A crossed-roller bearing carries a robot's wrist. Its outer ring has to be held in the housing, and the grease kept in.

Measured outwards from the bearing's front face:

- Bearing outer ring: 66 mm outside, standing 0.15 mm proud of the housing.
- Housing: flat, 108 mm across, with eight M3 threads on a 75 mm circle.
- The wrist's plate turns 4.5 mm in front of the bearing.
- Rotating shaft on the axis: 54 mm. Its lip seal is 61 mm outside and 4 mm wide.
- Payload and gear thrust tilt the bearing with up to 80 N m at peak.
- Dust and weld spatter outside, grease inside.
- Make 800 a year.

One ring does both jobs: it clamps the bearing and houses the seal. It is turned from 6061-T6 tube and painted.

Its thickness is 4 mm, which is the seal's full width and leaves 0.5 mm to the turning plate. Nothing may stand up in that gap, so the eight M3 screws are countersunk.

The 61 mm bore takes the seal with a press fit. It also leaves the ring lapping the bearing's outer race by 2.5 mm all round. The bearing stands 0.15 mm proud, so the screws pull the ring onto it first. The gap at the housing then closes at the rim: about 340 N a screw dishes the ring by 1 degree, and a tightened M3 pulls about 2 kN. That tapers the seal's bore by 0.13 mm across its width, which a rubber-jacketed seal takes up.

The outside is 84 mm, enough to leave about 1 mm of metal beyond the screw heads. The tilting load asks little: 80 N m over 66 mm is about 1.2 kN, shared by the screws on that side. The most loaded one must hold 4 x 80 / (8 x 0.066) = 0.6 kN at the race. The screws stand midway between race and rim, so of each one's 2 kN the race gets the first 0.34 and half of the rest, about 1.2 kN: twice what is needed.

CAD program (FreeCAD, mm):

```python
"""J5 retainer. z runs along the joint: the bearing's front face is at z = 44 and outwards is -z, so the ring's outer face is at z = 40."""

import math
import FreeCAD as App
import Part
from FreeCAD import Vector


def sin(a): return math.sin(math.radians(a))


def cos(a): return math.cos(math.radians(a))


def circle(d, count, first=0): return [(d / 2 * cos(first + 360 * k / count), d / 2 * sin(first + 360 * k / count)) for k in range(count)]


CLEARANCE = {3: 3.4, 4: 4.5, 5: 5.5, 6: 6.6, 8: 9, 10: 11, 12: 13.5, 16: 18}
NIP = 0.15  # a bearing ring stands this proud of its seat, so that the screws clamp it whatever the tolerances
J5_SEAL = (54, 61, 4)
CASE_IN = 44

bottom = CASE_IN - J5_SEAL[2]
outside = Part.makeCylinder(84 / 2, J5_SEAL[2], Vector(0, 0, bottom))
inside = Part.makeCylinder(J5_SEAL[1] / 2, J5_SEAL[2], Vector(0, 0, bottom))
retainer = outside.cut(inside)

# every square corner gets a lead-in
retainer = retainer.makeChamfer(0.3, [e for e in retainer.Edges if isinstance(e.Curve, Part.Circle)])

# countersunk clearance holes for the M3 screws, sunk from the outer face
d = CLEARANCE[3]
sink = 2.24 * 3
sink_depth = (sink - d) / 2
grip = J5_SEAL[2] + NIP
holes = []
for x, y in circle(75, 8, 22.5):
    head = Part.makeCone(sink / 2, d / 2, sink_depth, Vector(x, y, bottom))
    shank = Part.makeCylinder(d / 2, grip - sink_depth, Vector(x, y, bottom + sink_depth))
    holes.append(head.fuse(shank))
retainer = retainer.cut(holes)

result = retainer.removeSplitter()
Part.show(result)
```
